A flexible wall separates drive gas from photoresist and PGMEA in a metering pump, displaces 10 ml a stroke, and should last a million strokes; nothing metallic or rubbery may touch the resist. Two plates that overlap by 76 x 90 mm clamp it in a ring from 67 to 73.6 mm diameter, and inside that ring each is dished 3.2 mm deep, with a lip of R35 that runs in by 8 mm, a bowl of R85 and a flat middle 12 mm across, and bears the wall at the end of its travel. From the ring's centre, which lies 1 mm above the overlap's middle, 8 mm sleeves pass at x ±30, y -38.5 and 36.5, and 3 mm dowels at (-31, -25) and (31, 25); gas drives it with 0.15 MPa, suction draws it back with 30 kPa at most, the resist may reach 0.3 MPa, and 800 are needed a year.

A million strokes call for low strain, so I use a flat sheet that moves equally to both sides. Laid over lip, bowl and flat middle, 67 mm of it become 2 x (8.07 + 19.68 + 6) = 67.5 mm, so on average it stretches by 0.7%. Moving 6.4 mm to one side only, into a dish with the same widths of lip and bowl, would stretch it by 2.9%. The worst spot is estimated at 1.2%, close to what PTFE springs back from, so a life test must confirm it.

The sheet is calendered film of modified PTFE, 0.2 mm thick, which resist and PGMEA do not attack. Only its outline and six holes are cut. The flexing part keeps the film's even thickness and smooth faces.

Thin film also lies down under little pressure: an estimated 20 kPa, still to be tested, against the 30 kPa of suction. The dishes bear everything above that.

Holes of 8.2 and 3.1 mm hang the sheet on sleeves and dowels, outside the clamped ring.

The part in FreeCAD (millimetres):

```python
"""Pump diaphragm. A flat sheet of calendered film, hung on dowels and sleeves, and drawn in the middle of its stroke. 20 kPa lay it on floor or roof,
which bear all further pressure; it is then strained by 1.16% at most, at 7 MPa"""

import FreeCAD as App
import Part
from FreeCAD import Vector

CORNER_R = 3
HEAD_W, HEAD_H, HEAD_TOP = 76, 90, 44  # the top is counted from the chamber's axis
HEAD_MIDDLE = HEAD_TOP - HEAD_H / 2
BOLTS = [(x, HEAD_MIDDLE + y) for x in (-30, 30) for y in (-37.5, 37.5)]
DOWELS = [(-31, -25), (31, 25)]
DOWEL_SLIP = 3.1
FILM = 0.2
SLEEVE_HOLE = 8.2

HEAD_HOLES = [(BOLTS, SLEEVE_HOLE), (DOWELS, DOWEL_SLIP)]

sheet = Part.makeBox(HEAD_W, HEAD_H, FILM, Vector(-HEAD_W / 2, HEAD_TOP - HEAD_H, -FILM))
corners = [e for e in sheet.Edges if abs(e.Length - FILM) < 1e-6]
sheet = sheet.makeFillet(CORNER_R, corners)

holes = [
    Part.makeCylinder(d / 2, FILM + 2, Vector(x, y, -FILM - 1))
    for points, d in HEAD_HOLES
    for x, y in points
]

result = sheet.cut(Part.makeCompound(holes))
Part.show(result)
```
